Body of a level linear axis, 300 a year, length 1,090. Datum: drive end, centre plane, bed. Bed: M5 from above at y ±34, x 25 to 1,025 every 100; 5 mm dowels at y 34, x 75 and 975. Steel rails, 7.5 high and 3.9 thick, sit at z 18, backs at y ±27.4. Carriages run between them: 46.4 wide at the rails, 42.6 to z 57.5, then 35. A 50 mm cover strip lies at z 62 on 3 × 1.5 magnet tapes at y ±21.3. Ends: M4 at y ±34.5, z 7.5 and 29.5; 4 mm dowels at y ±28, z 26. Stop: feet at z 7.5, M4 from below at x 545, y ±13.5. Side +y: M4 at x 80, z 15 and x 140, z 28; M5 × 0.5 sensor at x 498.5, z 31. Sensor plates slide along z 57.5 on M3 square nuts. Pitch: 88 Nm a carriage.

Nearly everything here is one section carried over 1,090 mm, with undercuts for rails and nuts, and a seat for the strip. That suits an extrusion in 6063-T6; only the underside, ends and rail seats are milled.

The channel is 47.4 wide, 0.5 a side more than the carriage at the rails. It narrows to a 37 mm mouth, 1 mm a side round the carriage's stem. Rail seats are 7.7 high and reach y 27.5, which leaves 0.1 for glue behind and beside each rail. The 5.5 mm bed-screw holes begin at y 31.25, so 3.75 mm of metal stays behind the seat.

Shoulders at z 36 take the screw heads. Above them the walls thin to 3.8 mm, then widen into a 57 mm band with room for a T-slot each side. A shallow relief, 16 wide at the underside, makes the base bear on its two outer strips. The stop's screw heads sink 4.5 mm into the underside, clear of the bed.

The model, in CadQuery:

```python
"""Base."""

import cadquery as cq

PITCH = {2.5: 0.45, 3: 0.5, 4: 0.7, 5: 0.8, 6: 1}
TAP_DRILL = {2.5: 2.05, 3: 2.5, 4: 3.3, 5: 4.2, 6: 5}
CLEAR = {2.5: 2.9, 3: 3.4, 4: 4.5, 5: 5.5}
EDGE_BREAK = 0.3
SLIP = 0.01
M4_SINK_D, M4_SINK, DRILL_POINT = 8, 4.5, 0.3
STROKE = 350
OPEN_X = 90  # from each end of the base to the middle of its carriage
BASE_L, BASE_W, SHOULDER_Z, SHOULDER_CHAMFER = 1090, 82, 36, 1.5
NECK_W, BAND_W, BAND_Z, BAND_CHAMFER = 55, 57, 52.5, 0.5
FLANK_Z, FLANK_DEPTH = (9, 22.5), 1.5
SLOT_Z, SLOT_MOUTH, SLOT_LIP, SLOT_H, SLOT_DEPTH = 57.5, 3.4, 1.5, 5.8, 4.3  # T-slot for DIN 562 M3 nuts
FIX_FIRST, FIX_PITCH, FIX_COUNT, FIX_ROWS = 25, 100, 11, 68
CHANNEL_W, THROAT_W, MOUTH_W, LIP_Z = 47.4, 44.8, 37, 58.5
FLOOR_Z, FLOOR_SLOPE, TROUGH_W, TROUGH_Z, RELIEF_W, RELIEF_H = 9, 3, 36.4, 7.5, 16, 1.5
MAGNET_Y, MAGNET_W, MAGNET_T, MAGNET_PLAY = 21.3, 3, 1.5, 0.2
PIN_HOLES, PIN_D, PIN_DEPTH = [(x, FIX_ROWS / 2) for x in (75, 975)], 5, 8  # 5 H7 for the machine's dowels
FIX_HOLES = [(FIX_FIRST + k * FIX_PITCH, s * FIX_ROWS / 2) for s in (-1, 1) for k in range(FIX_COUNT)]
END_SCREWS, END_THREAD = [(s * 34.5, z) for s in (-1, 1) for z in (7.5, 29.5)], 10
END_DOWELS = [(s * 28, 26) for s in (-1, 1)]
END_DOWEL_D = 4
END_DOWEL_DEPTH = 7.5
MIDDLE_X = BASE_L / 2
STRIP_Z = 62
STRIP_SEAT_W = 50.6
STRIP_SEAT_H = 0.3
BASE_H = STRIP_Z + STRIP_SEAT_H
ROW_Y = 23
ROW_Z = 18
RAIL_W = 7.5
RAIL_T = 3.9
RAIL_GAP = 1
BOND = 0.1
RAIL_BACK = RAIL_GAP / 2 + RAIL_T
SEAT_W, SEAT_FLOOR = RAIL_W + 2 * BOND, RAIL_BACK + BOND
TABLE_L = 93
NUT_FLANGE_T = 10
STOP_W = 36
STOP_SLOT_W = 18
STOP_LEG_Y = (STOP_W + STOP_SLOT_W) / 4
LIMIT_D = 5
LIMIT_PAST = 2
LIMIT_Z = 31
LIMIT_X = OPEN_X + STROKE + LIMIT_PAST + TABLE_L / 2 + NUT_FLANGE_T
LIMIT_AT = (LIMIT_X, BASE_W / 2, LIMIT_Z)
LIMIT_WALL = (BASE_W - CHANNEL_W) / 2
CLIP_AT = (140, BASE_W / 2, 28)
EARTH_AT = (80, BASE_W / 2 - FLANK_DEPTH, 15)
FLANK_THREAD = 8.5
SIDES = (-1, 1)


def drill(plane, points, d, depth, origin=(0, 0, 0)):
    """Cutters for holes that go depth along the normal of the plane."""
    return cq.Workplane(plane, origin=origin).pushPoints(points).circle(d / 2).extrude(depth)


def core_depth(size, depth):
    return depth + 2 * PITCH[size]


def tap(plane, points, size, depth, origin=(0, 0, 0)):
    """Blind threads, with the core hole under them."""
    thread = drill(plane, points, size, depth, origin)
    return thread.union(drill(plane, points, TAP_DRILL[size], core_depth(size, depth), origin))


def both_sides(half):
    """A symmetric outline from its right half."""
    return half + [(-u, v) for u, v in reversed(half)]


def about(width, middle=0):
    return middle - width / 2, middle + width / 2


def base_outline(stock=0):
    """stock: what the extrusion has left on its underside and in its rail seats."""
    side, neck, band, wall = BASE_W / 2, NECK_W / 2, BAND_W / 2, CHANNEL_W / 2
    magnet, mouth, room, rail = about(MAGNET_W + MAGNET_PLAY, MAGNET_Y), about(SLOT_MOUTH, SLOT_Z), about(SLOT_H, SLOT_Z), about(SEAT_W - 2 * stock, ROW_Z)
    underside = [(RELIEF_W / 2 - RELIEF_H, RELIEF_H), (RELIEF_W / 2 + stock, -stock), (side, -stock)]
    flank = [(side, FLANK_Z[0]), (side - FLANK_DEPTH, FLANK_Z[0]), (side - FLANK_DEPTH, FLANK_Z[1]), (side, FLANK_Z[1]),
             (side, SHOULDER_Z - SHOULDER_CHAMFER), (side - SHOULDER_CHAMFER, SHOULDER_Z), (neck, SHOULDER_Z), (neck, BAND_Z), (band, BAND_Z)]
    t_slot = [(band, mouth[0]), (band - SLOT_LIP, mouth[0]), (band - SLOT_LIP, room[0]), (band - SLOT_DEPTH, room[0]),
              (band - SLOT_DEPTH, room[1]), (band - SLOT_LIP, room[1]), (band - SLOT_LIP, mouth[1]), (band, mouth[1])]
    top = [(band, BASE_H - BAND_CHAMFER), (band - BAND_CHAMFER, BASE_H), (STRIP_SEAT_W / 2, BASE_H), (STRIP_SEAT_W / 2, STRIP_Z), (magnet[1], STRIP_Z),
           (magnet[1], STRIP_Z - MAGNET_T), (magnet[0], STRIP_Z - MAGNET_T), (magnet[0], STRIP_Z), (MOUTH_W / 2, STRIP_Z), (MOUTH_W / 2, LIP_Z)]
    throat = [(THROAT_W / 2, LIP_Z), (THROAT_W / 2, BAND_Z), (wall, BAND_Z - wall + THROAT_W / 2)]
    groove = [(wall, rail[1]), (ROW_Y + SEAT_FLOOR - stock, rail[1]), (ROW_Y + SEAT_FLOOR - stock, rail[0]), (wall, rail[0])]
    floor = [(wall, FLOOR_Z + FLOOR_SLOPE), (wall - FLOOR_SLOPE, FLOOR_Z), (TROUGH_W / 2, FLOOR_Z), (TROUGH_W / 2, TROUGH_Z)]
    return both_sides(underside + flank + t_slot + top + throat + groove + floor)


base = cq.Workplane("YZ").polyline(base_outline()).close().extrude(BASE_L)
base = base.cut(drill("XY", FIX_HOLES, CLEAR[5], SHOULDER_Z))
base = base.cut(drill("XY", PIN_HOLES, PIN_D, PIN_DEPTH))

# Dowel hole along x, with its edge break and drill point
dowel_r = (END_DOWEL_D + SLIP) / 2
dowel = (
    cq.Workplane("XY")
    .polyline([
        (0, 0),
        (0, dowel_r + EDGE_BREAK),
        (EDGE_BREAK, dowel_r),
        (END_DOWEL_DEPTH, dowel_r),
        (END_DOWEL_DEPTH, END_DOWEL_D / 2),
        (END_DOWEL_DEPTH + DRILL_POINT * END_DOWEL_D, 0),
    ])
    .close()
    .revolve(360, (0, 0, 0), (1, 0, 0))
)
end_holes = [tap("YZ", END_SCREWS, 4, END_THREAD)] + [dowel.translate((0, y, z)) for y, z in END_DOWELS]
for holes in end_holes:
    base = base.cut(holes).cut(holes.mirror("YZ", (MIDDLE_X, 0, 0)))

stop_screws = [(MIDDLE_X, s * STOP_LEG_Y) for s in SIDES]
base = base.cut(drill("XY", stop_screws, CLEAR[4], TROUGH_Z))
base = base.cut(drill("XY", stop_screws, M4_SINK_D, M4_SINK))
for point in (CLIP_AT, EARTH_AT):
    base = base.cut(tap("XZ", [(0, 0)], 4, FLANK_THREAD, origin=point))
base = base.cut(drill("XZ", [(0, 0)], LIMIT_D, LIMIT_WALL, origin=LIMIT_AT))

result = base
```
